This is the lower half of a toy's infrared handset, about 96 mm wide and 58 mm deep. Datum: the middle of the handset's width, 25 mm behind its front edge, x toward the front, z up from the table. The upper half meets it at z = 15 and takes four 2 mm screws from below at x 17.3, y ±24 and x −23, y ±38.5. A circuit board 1 mm thick lies at z = 14, and keys press on it from y = −32 to 33.5. Two AAA cells, up to 10.5 by 44.5 mm, lie along y at x = −5.8 and 4.8, z = 6.7. Their 9 mm square contact plates hang from the board at y = ±25 and come down with it; the plus buttons reach 1 mm inward from there, and the minus contacts' conical springs, 7 mm wide, about 8 mm when free. A door 1.3 mm thick closes the cells from below, hooked at the rear and held by an M2 screw at x = 13.7, whose 3 mm brass insert also needs a home. A window 30 mm wide faces forward. A reversed cell must make no contact. 200,000 a year, moulded without slides.

Cells come from below and the board from above, so I let the two mould halves do the same. One forms the battery bay and the screw wells, the other everything under the board, and no slide is needed. ABS suits it, as it takes the pressed insert. The insert is 3.0 mm across and its hole 2.8 mm, so the knurl has 0.2 mm to bite when it is pressed in hot from above. In a 3.0 mm hole it would have nothing to bite, and the door's screw could spin it or push it out.

The bay is 21.6 by 50 mm, with its roof at z = 12. A 10.5 mm cell clears it by 0.25 mm at the sides. Slots open upward let the soldered contacts slide down with the board. Rails beside each contact stand 1.4 mm proud against the button's 1.0. A cell's narrow plus end passes between them, but the flat end of a reversed cell stops 0.4 mm short. Polarity signs are sunk into the bay's roof.

Key presses would bend the board, so props stand under it at y = ±35 and three ribs rise from the bay's roof. A rebate and two slots at the rear take the door, and a notch beside its screw lets a fingernail in.

The model, in build123d:

```python
"""Handset bottom."""

import math
from build123d import *

RIB = 1
DRAFT, BOSS_DRAFT = 0.7, 1
GAP = 0.2  # between mouldings that pass each other
WELL_D = 4.3
HANDSET = [(25, 0), (25, 15), (23.5, 30), (17, 41), (3, 47), (-14, 48), (-28, 45), (-33, 38), (-28, 30), (-20.5, 22), (-18.5, 11), (-18.5, 0)]
HANDSET_SEAM, HANDSET_WALL = 15, 1.3
BOTTOM_OUT, BOTTOM_IN = [(15, 0), (11, 0.4), (7.8, 1.8), (6, 4.2)], [(16, 1.25), (11.3, 1.7), (8.6, 2.8), (7.3, 4.6)]
HANDSET_SCREWS, HANDSET_WELL_Z = [(x, side * y) for x, y in ((17.3, 24), (-23, 38.5)) for side in (1, -1)], 12.4
HUMP = (-14.5, 13, 28)
BAY = (-11.3, 10.3, 25, 12)
AAA_D = 10.3
AAA_XS, AAA_Z = (-5.8, 4.8), 6.7
DOOR_T, DOOR_LAP, DOOR_SCREW, DOOR_TABS, TAB_W = 1.3, 1.2, (13.7, 0), (12, -12), 5
WEB_Z, NUT_Z = (1.6, 2.6), 5.6  # the door under its screw's head; the brass insert
NUT_HOLE = 2.8  # the insert is 3 across its knurl, and is pressed in hot
CAPTIVE_THREAD = 3
DOOR_TONGUE_W = 5.6
NAIL_NOTCH = (4.5, 11.5, 2.1)  # from, to, depth: close to the screw
CONTACT_T = 0.3
CONTACT_W = 9
BUTTON_H = 1
RAIL_H, RAIL_GAPS, ROOF_GAPS = BUTTON_H + 0.4, (5, 7.4), (1.6, 8.6)  # plus, minus; a cell that is turned round lands on the rails, short of the button
SIGN, SIGN_YS = (4, 1, 0.3), (8, 12.5)  # the bars of the polarity signs, and how far they lie from their contacts
WINDOW_W, WINDOW_Z, WINDOW_X = 30, (10.5, 19.5), (21.8, 22.8, 25.2)
HANDSET_BOARD_Z = 14


def lean(height, degrees=DRAFT):
    return height * math.tan(math.radians(degrees))


def both_sides(half):
    """A whole outline from the half of it that has y >= 0."""
    return [*half, *((x, -y) for x, y in reversed(half) if y)]


def inset(points, by):
    """A closed outline, with every side moved inward."""
    area = sum(a[0] * b[1] - a[1] * b[0] for a, b in zip(points, [*points[1:], points[0]]))
    moved = []
    for k, here in enumerate(points):
        before, after = (Vector(here) - Vector(points[k - 1])).normalized(), (Vector(points[(k + 1) % len(points)]) - Vector(here)).normalized()
        shift = (before + after) * (by * math.copysign(1, area) / (1 + before.dot(after)))
        moved.append((here[0] - shift.Y, here[1] + shift.X))
    return moved


def cushion(contours):
    """A smooth body through closed contours (z, points), one above the other."""
    return Solid.make_loft([Wire([Edge.make_spline([(x, y, z) for x, y in points], periodic=True, parameters=list(range(len(points) + 1)))])
                            for z, points in contours])


def spun(profile, at=(0, 0)):
    """A round body about an upright axis, from its outline (r, z)."""
    with BuildPart() as body:
        with BuildSketch(Plane.XZ):
            Polygon((0, profile[0][1]), *profile, (0, profile[-1][1]), align=None)
        revolve(axis=Axis.Z)
    return Pos(*at) * body.part


def post(at, d, tip, root):
    """A drafted boss or core pin, d across at its tip."""
    return spun([(d / 2, tip), (d / 2 + lean(abs(root - tip), BOSS_DRAFT), root)], at)


def block(x0, x1, y0, y1, tip, root):
    """A drafted rib, pad or pocket with these sizes at its tip."""
    return Solid.make_loft([Wire.make_polygon([(x, y, z) for x, y in inset([(x0, y0), (x1, y0), (x1, y1), (x0, y1)], by)])
                            for z, by in ((tip, 0), (root, -lean(abs(root - tip))))], ruled=True)


def rib(a, b, tip, root, thick=RIB):
    heading = math.degrees(math.atan2(b[1] - a[1], b[0] - a[0]))
    return Location((*a, 0), heading) * block(0, math.dist(a, b), -thick / 2, thick / 2, tip, root)


def handset_skin(levels):
    return cushion([(z, inset(both_sides(HANDSET), by)) for z, by in levels])


def window_notch(z):
    return block(WINDOW_X[0], 27, -WINDOW_W / 2, WINDOW_W / 2, z, 2 * HANDSET_SEAM - z)


def contact_places():
    """The plus and the minus contact of each cell, each with +y pointing at its cell."""
    ends = [(AAA_XS[0], -1), (AAA_XS[1], 1)]
    return [[Location((x, way * side * BAY[2], AAA_Z), 90 + 90 * way * side) for x, side in ends] for way in (1, -1)]


def contact_slots():
    """The contacts slide down behind their rails, on to a ledge; button and spring pass through the bay's roof."""
    ledge, roof, over = -CONTACT_W / 2, BAY[3] - AAA_Z, HANDSET_BOARD_Z - AAA_Z
    slots = []
    for places, gap, reach in zip(contact_places(), RAIL_GAPS, ROOF_GAPS):
        with BuildPart() as slot:
            add(block(ledge - 0.1, 0.1 - ledge, 0, CONTACT_T + GAP, ledge, over))
            add(block(-gap / 2, gap / 2, 0.1, RAIL_H + 0.1, ledge, over))
            add(block(-gap / 2 - 0.2, gap / 2 + 0.2, 0.1, reach, roof - 0.3, over))
        slots += [place * slot.part for place in places]
    return slots


def contact_rails():
    """A block at each contact, with a way for the cell's end."""
    foot, roof = DOOR_T - AAA_Z, BAY[3] - AAA_Z + 0.5
    rails = []
    for places, gap in zip(contact_places(), RAIL_GAPS):
        with BuildPart() as rail:
            add(block(-AAA_D / 2 - 0.5, AAA_D / 2 + 0.5, -0.5, RAIL_H - lean(-foot), foot, roof))
            add(block(-gap / 2, gap / 2, BUTTON_H - 0.1, RAIL_H + 1, 0.1 - CONTACT_W / 2, foot - 1), mode=Mode.SUBTRACT)
        rails += [place * rail.part for place in places]
    return rails


def polarity_signs():
    length, width, deep = SIGN
    signs = []
    for places, y, turns in zip(contact_places(), SIGN_YS, ((0, 90), (0,))):
        signs += [place * Location((0, y, BAY[3] - AAA_Z), turn) * block(-length / 2, length / 2, -width / 2, width / 2, deep, -0.5) for place in places for turn in turns]
    return signs


def tab_slots():
    return [block(BAY[0] - 1.6, BAY[0] + 0.2, y - TAB_W / 2 - 0.3, y + TAB_W / 2 + 0.3, DOOR_T - 0.1, HANDSET_SEAM) for y in DOOR_TABS]


x0, x1, half, deep = BAY
with BuildPart() as hump:
    for z, by in ((0, 1), (1.2, 0.1), (7.6, -0.2)):
        with BuildSketch(Plane.XY.offset(z)):
            with Locations(((HUMP[0] + HUMP[1]) / 2, 0)):
                RectangleRounded(HUMP[1] - HUMP[0] - 2 * by, 2 * (HUMP[2] - by), 3 - by)
    loft(ruled=True)
    add(post(DOOR_SCREW, 8.6, 0, 7))
with BuildPart() as bottom:
    add(handset_skin(BOTTOM_OUT))
    add(hump.part)
    add(handset_skin(BOTTOM_IN), mode=Mode.SUBTRACT)
    add(block(x0 - HANDSET_WALL, x1 + HANDSET_WALL, -half - HANDSET_WALL, half + HANDSET_WALL, deep + 1.2, 6.8))
    add([post(at, WELL_D + 2.4, HANDSET_BOARD_Z if at[0] > 0 else HANDSET_SEAM + 1, 6.8) for at in HANDSET_SCREWS])
    add([post((-1, side * 35), 2.4, HANDSET_BOARD_Z, 6.8) for side in (1, -1)])  # props under the keys
    add([rib((x0, y), (x1, y), HANDSET_BOARD_Z, deep + 0.5) for y in (14, 0, -14)])
    add(post(DOOR_SCREW, 6, NUT_Z + CAPTIVE_THREAD, 6.8))
    with BuildPart(mode=Mode.SUBTRACT):
        add(block(x0, x1, -half, half, deep, -1))
        add(block(x0, x1 + DOOR_LAP, -half - DOOR_LAP, half + DOOR_LAP, DOOR_T, -1))
        add(spun([(3.15, -1), (3.1, WEB_Z[1]), (1.3, WEB_Z[1]), (1.3, NUT_Z), (NUT_HOLE / 2, NUT_Z), (NUT_HOLE / 2, NUT_Z + CAPTIVE_THREAD + 0.1)], DOOR_SCREW))
        add(block(x1 - 0.5, HUMP[1] + 1, *NAIL_NOTCH, -1))
        add([spun([(WELL_D / 2 + 0.1, 4), (WELL_D / 2, HANDSET_WELL_Z), (1.1, HANDSET_WELL_Z), (1.1, 16)], at) for at in HANDSET_SCREWS])
        add([spun([(2.2, HANDSET_SEAM), (2.35, HANDSET_SEAM + 1.1)], at) for at in HANDSET_SCREWS[2:]])  # these locate the top
        add([*tab_slots(), block(x1 - 0.5, DOOR_SCREW[0], -DOOR_TONGUE_W / 2 - GAP, DOOR_TONGUE_W / 2 + GAP, WEB_Z[1], -1)])
        add(polarity_signs())
        add(window_notch(WINDOW_Z[0]))
    add(contact_rails())
    add(contact_slots(), mode=Mode.SUBTRACT)

result = bottom.part
```
